Passage side of an air shower's door leaf, with the leaf's top and bottom edges; 600 a year. The leaf is 1,930 high. It is bonded into an outer skin whose long edges are 688 apart inside. That skin's front lies at z = 39 inside, with corner radii of 3. A rigid foam core and its frame, 38 thick, are bonded between the two skins.

Datum: centre of the passage face, x toward the hinges, y up, z toward the outer skin.

- Handle: M8 at (−270, 224) and (−270, −46).
- Lock plate: M6 at (−235, 929), with loose guide pins, 4 across, 50 to either side; 1,800 N.
- Stay track: M6 at (−126, 929) and (208, 929); 300 x 618/114 = 1,630 N. Backings inside the leaf spread both loads over the two skins.
- Magnet case, 10 across, in the top edge: x = −80, z = 20.
- Window: pane 406 x 656 round (0, 460), lapped by 10; the edge strip's groove bottom is 384 x 634.

Wiped daily with isopropanol.

To close the leaf without welding, this skin folds at top and bottom and slides between the outer skin's long edges. It is 1.0 stainless 304, laser-cut and bent twice.

Its width is 687.6, which leaves 0.2 a side for the fit. The folds are 38.8 deep and stop 0.2 short of the outer skin, so the passage face decides how the leaf closes. Their free corners are rounded by 3 to clear the outer skin's bends.

The window opening, 384.4 x 634.4, has 0.2 of play a side in the strip's groove and laps the pane by 10.8.

Along the top, five holes of 6.6 serve the lock plate and the track. The 4 mm guide pins have 1.3 of play all round in theirs, so the plate can rock flat onto its magnet. The backings spread the loads, so the sheet needs no thickening there. Handle holes are 9, and the magnet's hole is 10.2.

The part in build123d (millimetres):

```python
"""Inner skin."""

from build123d import *

HEIGHT = 2100
FLOOR = 27
ROOF_BAND = 100
EAVES = HEIGHT - ROOF_BAND
LONG_BEND, LONG_R = 1200, 3  # bends longer than 1200 have this inside radius; this skin's are shorter, and only its folds' free corners take it
FIT = 0.2  # gap at a corner, a bonded edge or a sliding fit
CLEAR = {3: 3.4, 4: 4.5, 5: 5.5, 6: 6.6, 8: 9, 10: 11}
FRAME_FACE = 33.5
STOP = 21.5
SOFFIT = EAVES - FRAME_FACE
LEAF_W, LEAF_H, LEAF_GAP = 690, 1930, 5
LEAF_T = 40
SKIN = 1
LEAF_Y = FLOOR + LEAF_GAP + LEAF_H / 2
WINDOW_W, WINDOW_H, WINDOW_Y, BORDER = 430, 680, 1457, 25
GLAZING_WALL = 2
SKIN_OPENING = [side - 2 * (BORDER - GLAZING_WALL - FIT) for side in (WINDOW_W, WINDOW_H)]  # the skins lap the panes by 10.8
HANDLE_X = -270
HANDLE_Y = 1086
HANDLE_SPAN = 270
LOCK_X = -235
LOCK_H = 38
LOCK_Y = SOFFIT - STOP - LOCK_H / 2
ARMATURE_PITCH = 100
TRACK_X = 41
TRACK_L = 352
TRACK_END = 18
REED_X = -80
REED_Z = -20
REED_D = 10
CUT = Mode.SUBTRACT


def row(pitch, count):
    return [(k - (count - 1) / 2) * pitch for k in range(count)]


def armature_holes(y):
    """For its screw and its two guide pins."""
    return [(LOCK_X + x, y) for x in row(ARMATURE_PITCH / 2, 3)]


def track_holes(y):
    return [(TRACK_X + x, y) for x in row(TRACK_L - TRACK_END, 2)]


HANDLE_HOLES = [(HANDLE_X, HANDLE_Y - LEAF_Y + y) for y in row(HANDLE_SPAN, 2)]


def folded(points, t, plane=Plane.XY, radii=None):
    """Section of bent sheet: one face follows the points, the metal lies on their left, inside radii are t unless given."""
    face = [Vector(p) for p in points]
    ways = [(b - a).normalized() for a, b in zip(face, face[1:])]
    left = [Vector(-w.Y, w.X) for w in (ways[0], *ways, ways[-1])]
    back = [p + (a + b) * t / (1 + a.dot(b)) for p, a, b in zip(face, left, left[1:])]
    with BuildSketch(plane) as section:
        with BuildLine():
            for side, corners in ((1, face), (-1, back)):
                at = corners[0]
                for corner, a, b, r in zip(corners[1:], ways, ways[1:], radii or [t] * len(ways)):
                    turn = a.cross(b).Z
                    reach = (r + t if turn * side > 0 else r) * abs(turn) / (1 + a.dot(b))
                    Line(at, corner - a * reach)
                    at = TangentArc(corner - a * reach, corner + b * reach, tangent=a) @ 1
                Line(at, corners[-1])
            Line(face[0], back[0])
            Line(face[-1], back[-1])
        make_face()
    return section.sketch


def channel(length, w, h, t):
    """A channel along y with its web on z = 0 and its legs up."""
    points = [(-w / 2, h), (-w / 2, 0), (w / 2, 0), (w / 2, h)]
    with BuildPart() as bent:
        extrude(folded(points, t, Plane.XZ, [LONG_R if length > LONG_BEND else t] * 2), length / 2, both=True)
    return bent.part


def pierce(points, d, plane=Plane.XY, reach=5):
    """Round holes through the sheet that lies at the plane."""
    with BuildSketch(plane) as holes:
        with Locations(*points):
            Circle(d / 2)
    extrude(holes.sketch, reach, both=True, mode=CUT)


def window(w, h, at=(0, 0), plane=Plane.XY, r=2, reach=5):
    """An oblong cut-out through the sheet that lies at the plane."""
    with BuildSketch(plane) as opening:
        with Locations(at):
            RectangleRounded(w, h, r)
    extrude(opening.sketch, reach, both=True, mode=CUT)


with BuildPart() as skin:
    add(channel(LEAF_W - 2 * (SKIN + FIT), LEAF_H, LEAF_T - SKIN - FIT, SKIN), rotation=(0, 0, 90))
    fillet(skin.edges().filter_by(Axis.Y).group_by(Axis.Z)[-1], LONG_R)
    window(*SKIN_OPENING, (0, WINDOW_Y - LEAF_Y), r=0.5)
    pierce(HANDLE_HOLES, CLEAR[8])
    pierce(armature_holes(LOCK_Y - LEAF_Y) + track_holes(LOCK_Y - LEAF_Y), CLEAR[6])
    pierce([(REED_X, REED_Z + LEAF_T)], REED_D + FIT, Plane.XZ.offset(-LEAF_H / 2))

result = skin.part
```
